- Forms the aft half of a small model submersible's pressure hull and carries the tail fittings. Fresh water to 5 m, 0.049 MPa outside.
- Datum: hull axis and joint plane; distances run aft.
- A ring seat is bonded into the mouth: 86.7 mm diameter from 4 to 9 mm. Its 90 mm rim covers the shell's edge.
- Six brass lugs, hollowed to radius 44.05, lie on the outside from 5 to 12 mm.
- Two wire glands with 4.9 mm stems enter at 12.5 mm, 125° either side of the top.
- The ballast inlet sits on the axis: a 21.9 mm locating step under a flat 26.5 mm seat at 87.4 mm.
- Other brass fittings stand on the outside; losing one must not open a leak.
- The forward hull half has the same outline but other holes. The budget covers one set of production tools.
- 10 a year.

One set of tools for both hull halves points to a drawn can, pierced afterwards to suit each end. DC01 steel draws well, and brass fittings solder to it without a hole. Bare, it would rust through in water, the sooner beside brass, so the shell is painted once they are on.

The sheet is 0.5 mm and the outside 88 mm, which leaves 0.15 mm a side for glue round the seat. At 5 m the hoop stress is 0.049 × 44 / 0.5 = 4.3 MPa. Outside pressure would sooner buckle the wall: a plain round one, 84 mm long, gives way at about 2.6 × 210,000 × (0.5/88)^2.5 / (84/88) = 1.4 MPa, 28 times the load. A flat end would see about 0.75 × 0.049 × (44/0.5)² = 285 MPa at its edge and yield. So the end is a crown of radius 100, blended into the wall by a knuckle of radius 21.

The edge stops at 4.1 mm, just behind the seat's rim. Only three holes are pierced: two of 5 mm for the glands and one of 22 mm for the inlet, each filled by the brass piece soldered into it. Four dents, 1.8 mm deep, run onto the shoulder.

The model, in build123d:

```python
"""Stern shell: z runs aft from the joint plane, y points up."""

import functools
import math
from build123d import *

BOND = 0.05  # film of epoxy or solder
HULL_R = 44
HULL_TIP = 88
KNUCKLE_R = 21
CROWN_R = 100
WALL = 0.5
DENT_ANGLES = (-90, -30, 30, 90)
DENT_R = 6
DENT_DEPTH = 1.8
DENT_START = 58
SEAL_GAP = 4  # between the rims of the two halves' seats
RIM_T = 2
GLAND_STEM = 5
DIVE_GLAND = 64, 12.5  # angle, and place along the half
DRIVE_GLAND = 125, 12.5
LAMP_X, LAMP_Y = 11, 1
LAMP_STEM = 6
FLOOD_GLAND = 151.5, 62
HATCH_HOLE = 22


def sin(a):
    return math.sin(math.radians(a))


def cos(a):
    return math.cos(math.radians(a))


SIDES = -1, 1
RIM_Z = SEAL_GAP / 2 + RIM_T
SHELL_Z = RIM_Z + 2 * BOND
CROWN_Z = HULL_TIP - CROWN_R
CROWN_ANGLE = math.degrees(math.asin((HULL_R - KNUCKLE_R) / (CROWN_R - KNUCKLE_R)))
KNUCKLE_Z = CROWN_Z + (CROWN_R - KNUCKLE_R) * cos(CROWN_ANGLE)


def on_flank(angle, z, r=HULL_R):
    """A place on the shell's side: z points outward, y toward the joint."""
    return Rot(0, 0, -angle) * Pos(0, r, z) * Rot(-90, 0, 0)


def on_dome(x, y, lift=0):
    """A place on the crown or its knuckle, or `lift` above them: z points outward."""
    r, crown, knuckle = math.hypot(x, y), CROWN_R + lift, KNUCKLE_R + lift
    if r < crown * sin(CROWN_ANGLE):
        slope = math.degrees(math.asin(r / crown))
        z = CROWN_Z + crown * cos(slope)
    else:
        slope = math.degrees(math.asin((r - HULL_R + KNUCKLE_R) / knuckle))
        z = KNUCKLE_Z + knuckle * cos(slope)
    way = math.degrees(math.atan2(y, x))
    return Pos(x, y, z) * Rot(0, 0, way) * Rot(0, slope, 0) * Rot(0, 0, -way)


@functools.cache
def can(inset, start):
    """The solid form of a hull half, `inset` under its outer face."""
    def knuckle(a):
        return HULL_R - KNUCKLE_R + (KNUCKLE_R - inset) * sin(a), KNUCKLE_Z + (KNUCKLE_R - inset) * cos(a)

    def crown(a):
        return (CROWN_R - inset) * sin(a), CROWN_Z + (CROWN_R - inset) * cos(a)

    with BuildPart() as form:
        with BuildSketch(Plane.XZ):
            with BuildLine():
                Polyline(crown(0), (0, start), (HULL_R - inset, start), knuckle(90))
                ThreePointArc(knuckle(90), knuckle(60), knuckle(CROWN_ANGLE))
                ThreePointArc(crown(CROWN_ANGLE), crown(CROWN_ANGLE / 2), crown(0))
            make_face()
        revolve(axis=Axis.Z)
    return form.part.rotate(Axis.Z, -90)


@functools.cache
def dented_can(inset, start=SHELL_Z):
    with BuildPart() as punch:
        with BuildSketch(Plane.XZ):
            with Locations((0, HULL_R / 2)):
                SlotCenterToCenter(HULL_R, 2 * (DENT_R + inset), rotation=90)
            split(bisect_by=Plane.YZ)
        revolve(axis=Axis.Z)
    with BuildPart() as form:
        add(can(inset, start))
        for angle in DENT_ANGLES:
            add(Rot(0, 0, -angle) * Pos(0, HULL_R + DENT_R - DENT_DEPTH, DENT_START) * Rot(0, 0, 90) * punch.part, mode=Mode.SUBTRACT)
    return form.part


def shell_holes(stern):
    """Each hole of a shell: its place, with z outward, and its drill. A soldered brass piece fills each."""
    if stern:
        return [*[(on_flank(side * DRIVE_GLAND[0], DRIVE_GLAND[1]), GLAND_STEM) for side in SIDES], (Pos(0, 0, HULL_TIP), HATCH_HOLE)]
    return [*[(on_dome(side * LAMP_X, LAMP_Y), LAMP_STEM) for side in SIDES],
            *[(on_flank(side * angle, z), GLAND_STEM) for angle, z in (FLOOD_GLAND, DIVE_GLAND) for side in SIDES]]


stern = True

with BuildPart() as part:
    add(dented_can(0))
    add(dented_can(WALL), mode=Mode.SUBTRACT)
    for place, d in shell_holes(stern):
        with Locations(place):
            Cylinder(d / 2, 7, mode=Mode.SUBTRACT)

result = part.part
```
